This piece forms the floor and both long walls of a flameproof battery box, 526 mm wide and 828 mm long inside, which must survive a test at 1 MPa. End walls 8 mm thick are welded in flush with its ends, three cross walls leave clear spans of at most 210 mm, and a flange is welded on its walls 169 mm above the underside. Four battery modules of 20.5 kg stand in it on flat feet 486 mm wide; the box sits in a wet hull 620 mm wide, and 30 are needed a year.

Pressure decides the thickness. A strip of floor held at both ends over 210 mm sees 1 × 210² / 12 = 3,675 N mm per millimetre of width. In 8 mm plate that is 345 MPa, just under the 355 MPa yield of S355; 6 mm would reach 612 MPa.

Floor and walls are one laser-cut plate with two bends, so the long lower corners have no weld to crack or leak flame. The inside radius is 18 mm, a little over twice the thickness, which S355 takes without cracking. It leaves 490 mm of flat floor, so the 486 mm feet stand level between the bends. The tray is 844 mm long, to take the end walls inside it. It has no holes.

CAD program (FreeCAD, mm):

```python
"""Battery tray."""

import FreeCAD as App
import Part
from FreeCAD import Vector

EX_WALL = 8
EX_BEND = 18
BAY = 174
RUNG = 44
BAYS = 4
BATTERY_ROOM = (526, BAYS * BAY + (BAYS - 1) * RUNG, 169)  # inside width and length, and the height of the walls


def rounded_block(half_width, bottom, radius):
    """A block as long as the tray, up to the top of its walls, with its two long bottom edges rounded."""
    block = Part.makeBox(2 * end, 2 * half_width, room[2] - bottom, Vector(-end, -half_width, bottom))
    edges = [e for e in block.Edges
             if abs(e.CenterOfMass.z - bottom) < 0.01 and abs(e.CenterOfMass.x) < 0.01
             and abs(abs(e.CenterOfMass.y) - half_width) < 0.01]
    return block.makeFillet(radius, edges)


room = BATTERY_ROOM

half, end = room[0] / 2 + EX_WALL, room[1] / 2 + EX_WALL
outside = rounded_block(half, 0, EX_BEND + EX_WALL)
inside = rounded_block(half - EX_WALL, EX_WALL, EX_BEND)
tray = outside.cut(inside).removeSplitter()

result = tray
Part.show(result)
```
